Greasy hands and polishing dust reach the front of this body-shop heater, so its controls need a face that wipes clean and still lets the user read a display and two lamps and press four keys by 0.25 mm. The face is stuck to a steel wall 131.8 mm wide that runs from 9 to 73.3 mm above the bench, with 2.5 mm top corners, edges broken by 0.2 mm and a bend of 2 mm outside radius at the bottom. A socket with a flange of 26 x 31 mm and 3.5 mm corners seats on the steel, 46 mm right of centre and 32.5 mm up. Between face and wall lies a yellow adhesive layer 0.15 mm thick, open at the socket, display, lamps and keys; its openings over the keys are 10.4 mm across. We make 3000 a year and can't emboss.

A single clear hard-coated polyester film runs unbroken over display, lamps and keys, so dirt finds no edge there. At 0.15 mm it is thin enough to give under a finger at the keys. The keys stay flat, as we can't emboss them.

The film is 131.4 mm wide, which is the wall less its two broken edges, and 63 mm high with 2.5 mm corners to match the wall's. Its one opening, 26.6 x 31.6 mm, leaves 0.3 mm round the socket's flange, which therefore clamps on steel and not on film.

A steel-rule die cuts the outline and the opening in one stroke. One weak place: the lower edge lies 10 mm above the bench, 1 mm past the start of the wall's bend, where the steel falls back by about 0.3 mm. That edge must be pressed down well, or it may lift.

CAD program (build123d, mm):

```python
"""Overlay. The clear face film, unbroken over display, lamps and keys."""

from build123d import *

WIDTH = 135
COVER_T = 1.2
COVER_R = 2.5
EDGE_BREAK = 0.2
COVER_PLAY = 0.4
CHASSIS_W = WIDTH - 2 * (COVER_T + COVER_PLAY)
FILM, OVERLAY_W, OVERLAY_H, OVERLAY_Z = 0.15, CHASSIS_W - 2 * EDGE_BREAK, 63, 41.5
OUTLET = (46, 32.5)
D_W = 26
D_H = 31
D_R = 3.5
D_SEAT = (D_W + 0.6, D_H + 0.6)

with BuildPart() as overlay:
    with BuildSketch():
        with Locations((0, OVERLAY_Z)):
            RectangleRounded(OVERLAY_W, OVERLAY_H, COVER_R)
        with Locations(OUTLET):
            RectangleRounded(*D_SEAT, D_R, mode=Mode.SUBTRACT)
    extrude(amount=FILM)  # the keys are flat, as the shop can't emboss film

result = overlay.part
```
